One of two girders in a travelling bridge; it carries half of a pipetting carriage. Datum: y back from the front support rail, z up from the end plates, x from the girder's middle, outward positive.

- End plates below: M6 screws at y -9, 48, 594 and 651; 4 mm dowels, 8 mm proud, at y 9, 33, 609 and 633. The rear support rail is at y 642.
- On top, underside at z 58: a rail 15 mm wide, ten M4 screws 60 apart from y 70.5; stop posts with M6 screws at y 32.5 and 645.5, 1,050 N each.
- Cable trough at x 10: M4 at z 23, y 27.5, 164.5, 274.5, 384.5, 499.5 and 599.5. Switch, M3: y 613.5, z 45.
- Chain arm on the rear end, y 657: M4 at z 26 and 38.

Lift: 500 N at mid-span. It is accelerated constantly, so mass counts. 60 a year.

Mass and lift pull against each other here. A 6061-T6 flat bar of 20 x 60 mm, 672 mm long, weighs 2.2 kg. Four windows of 90 x 26 mm take out about 0.5 kg near mid-height, where bending needs the metal least.

At mid-span, 500 N over 642 mm gives 80,000 N mm. Through a window the section has 296,000 mm⁴, so bending makes 8 MPa. The 15 mm strip below the window adds about as much by its own bending. Both are low for this alloy.

The windows stand 20 mm apart, and three of the trough's screws go into those posts. The ends stay solid for dowels, screws and stops.

The rail's seat is milled 2 mm deep in one pass, leaving a shoulder 2.5 mm wide on the outer side to lay the rail against. Dowel holes are reamed to 4.03 mm. On dowels 24 mm apart, that 0.03 mm of play still lets the bridge rack by up to 0.8 mm over 642 mm, so it must be set square before its screws are tightened; the cable trough, screwed to the girder and to both end plates, then keeps it so. Threads are made in a jig, and the girder is anodised.

CAD program (FreeCAD, mm):

```python
"""Left girder, drawn where it sits in the machine: the brief's datum is at x -105, y -349.5, z 648, and outward is -x."""

import math
import FreeCAD as App
import Part
from FreeCAD import Vector

UP = Vector(0, 0, 1)
DOWN = Vector(0, 0, -1)
LEFT = Vector(-1, 0, 0)
REAR = Vector(0, 1, 0)
SIDES = (-1, 1)
PITCH = {3: 0.5, 4: 0.7, 6: 1}
LEAD_IN = 0.4
DOWEL_D = 4
DOWEL_L = 20
DOWEL_PLAY = 0.03
OPENING_TOP = 550
BAR = 60
POST_T = 20
BEAM_T = 25
FRAME_FRONT = -358
BEAM_Y = (FRAME_FRONT + BEAM_T / 2, 292.5)
ROW_PITCH = 104
ROW_1 = -261


class Rail:
    """A profile rail and its block, by the catalogue's sizes."""

    def __init__(self, width, height, pitch, screw, sink, top):
        self.width = width
        self.height = height
        self.pitch = pitch
        self.screw = screw
        self.sink = sink
        self.top = top


RAIL_15 = Rail(15, 15, 60, 4, 5.3, 28)
SENSOR_NOSE = 16
SHOULDER = 2  # the step that a rail is laid against
SLAB = 12  # bridge plates, saddle and ram plate
X_SEAT = OPENING_TOP + BAR - SHOULDER
X_RAIL_Y = (BEAM_Y[0] - 4, BEAM_Y[1])  # the front rail lies forward, to give the ram room at its stop
BRIDGE_Z = X_SEAT + RAIL_15.top
GIRDER_X, GIRDER_Z = 105, BRIDGE_Z + SLAB
BRIDGE_X = GIRDER_X + POST_T / 2
GIRDER_ENDS = tuple(y + s * 15 for s, y in zip(SIDES, X_RAIL_Y))
GIRDER_WINDOWS, GIRDER_WINDOW = (-240, -130, -20, 90), (90, 26)
CORNER_SCREWS = (-9, 48)
CORNER_DOWELS = (9, 33)
Y_SEAT = GIRDER_Z + BAR - SHOULDER
Y_RAIL_L, Y_BLOCKS, Y_RANGE = 588, (0, 88), (-4, 4 * ROW_PITCH + 4)  # past the outer rows; plates of 1536 wells need 3.4
Y_RAIL_MID = ROW_1 + (sum(Y_RANGE) + sum(Y_BLOCKS)) / 2
SADDLE_Y = (-32, 117)
BUMPER_L = 10
STOP_POST = (20, RAIL_15.width, RAIL_15.top + SLAB - 1)
CHAIN_LIP = 18
ARM_T = 3
TROUGH_T = 2


class Screws:
    """Like screws. Each spot is the seat under a head and the way from tip to head; grip is what they pass before their thread."""

    def __init__(self, d, length, grip, spots):
        self.d = d
        self.length = length
        self.grip = grip
        self.spots = spots


def screws(d, length, grip, way, seats):
    return Screws(d, length, grip, [(seat, way) for seat in seats])


def dowels(sunk, way, seats):
    """Each spot is where a dowel leaves the piece that it is pressed into, and the way that it points."""
    return screws(DOWEL_D, DOWEL_L, sunk, way, seats)


def rail_holes(rail, length):
    count = int((length - 10) // rail.pitch) + 1
    return [(k - (count - 1) / 2) * rail.pitch for k in range(count)]


def rail_screws(rail, length, screw_length, middle):
    grip = rail.height - rail.sink
    return screws(rail.screw, screw_length, grip, UP, [middle + Vector(0, y, grip) for y in rail_holes(rail, length)])


def inward(*offsets):
    """Places along y, from each X rail toward the other."""
    return [y - s * offset for s, y in zip(SIDES, X_RAIL_Y) for offset in offsets]


def through_sleeve(d, length, sleeve, feet):
    return screws(d, length, sleeve, UP, [foot + UP * sleeve for foot in feet])


Y_RAIL = Vector(-GIRDER_X, Y_RAIL_MID, Y_SEAT)
STOP_REACH = BUMPER_L + STOP_POST[0] / 2
Y_STOPS = [Vector(-GIRDER_X, ROW_1 + end + edge + k * STOP_REACH, Y_SEAT) for k, end, edge in zip(SIDES, Y_RANGE, SADDLE_Y)]
Y_SENSOR = Vector(-BRIDGE_X, 264, Y_SEAT + 3 - SENSOR_NOSE)
STOP_SCREW = through_sleeve(6, 40, STOP_POST[2] - 9, Y_STOPS)
SENSOR_SCREW = screws(3, 8, 3, LEFT, [Y_SENSOR + LEFT * 3])
Y_RAIL_SCREWS = rail_screws(RAIL_15, Y_RAIL_L, 16, Y_RAIL)
GIRDER_SCREWS = screws(6, 20, SLAB - 7, DOWN, [Vector(-GIRDER_X, y, BRIDGE_Z + 7) for y in inward(*CORNER_SCREWS)])
GIRDER_DOWELS = dowels(SLAB, UP, [Vector(-GIRDER_X, y, GIRDER_Z) for y in inward(*CORNER_DOWELS)])
TROUGH_SCREWS = screws(4, 10, TROUGH_T, LEFT, [Vector(-BRIDGE_X - TROUGH_T, y, GIRDER_Z + CHAIN_LIP + 5) for y in (-322, -185, -75, 35, 150, 250)])
ARM_SCREWS = screws(4, 12, ARM_T, REAR, [Vector(-GIRDER_X, GIRDER_ENDS[1] + ARM_T, GIRDER_Z + z) for z in (26, 38)])


def block(xs, ys, zs):
    return Part.makeBox(xs[1] - xs[0], ys[1] - ys[0], zs[1] - zs[0], Vector(xs[0], ys[0], zs[0]))


def about(middle, size):
    return (middle - size / 2, middle + size / 2)


def seat(d, mouth, depth, way):
    """A bore with a lead-in at its mouth."""
    return [
        Part.makeCylinder(d / 2, depth, mouth, way),
        Part.makeCone(d / 2 + LEAD_IN, d / 2, LEAD_IN, mouth, way),
    ]


def thread(d, top, depth, way):
    """A blind tapped hole down from top, with its core hole two pitches deeper."""
    return [
        Part.makeCylinder(d / 2, depth, top, way),
        Part.makeCylinder((d - PITCH[d]) / 2, depth + 2 * PITCH[d], top, way),
    ]


def tapped(joint):
    depth = math.ceil(2 * (joint.length - joint.grip + 1.5 * PITCH[joint.d])) / 2
    tools = []
    for at, way in joint.spots:
        tools += thread(joint.d, at - way * joint.grip, depth, way * -1)
    return tools


def located(joint):
    """Reamed holes that slide over their free ends."""
    tools = []
    for at, way in joint.spots:
        tools += seat(DOWEL_D + DOWEL_PLAY, at, joint.length - joint.grip + 1, way)
    return tools


def window(xs, ys, zs, radius):
    opening = block(xs, ys, zs)
    return opening.makeFillet(radius, [e for e in opening.Edges if e.BoundBox.XLength > 1])


girder_xs = about(-GIRDER_X, POST_T)
bar = block(girder_xs, GIRDER_ENDS, (GIRDER_Z, GIRDER_Z + BAR))

cuts = [block((-GIRDER_X - RAIL_15.width / 2, -GIRDER_X + POST_T), GIRDER_ENDS, (Y_SEAT, Y_SEAT + SHOULDER))]
for y in GIRDER_WINDOWS:
    cuts.append(window(girder_xs, about(y, GIRDER_WINDOW[0]), about(GIRDER_Z + BAR / 2 - SHOULDER, GIRDER_WINDOW[1]), 10))
for joint in (GIRDER_SCREWS, Y_RAIL_SCREWS, STOP_SCREW):
    cuts += tapped(joint)
cuts += located(GIRDER_DOWELS)
for joint in (TROUGH_SCREWS, ARM_SCREWS, SENSOR_SCREW):
    cuts += tapped(joint)

for tool in cuts:
    bar = bar.cut(tool)

result = bar.removeSplitter()
Part.show(result)
```
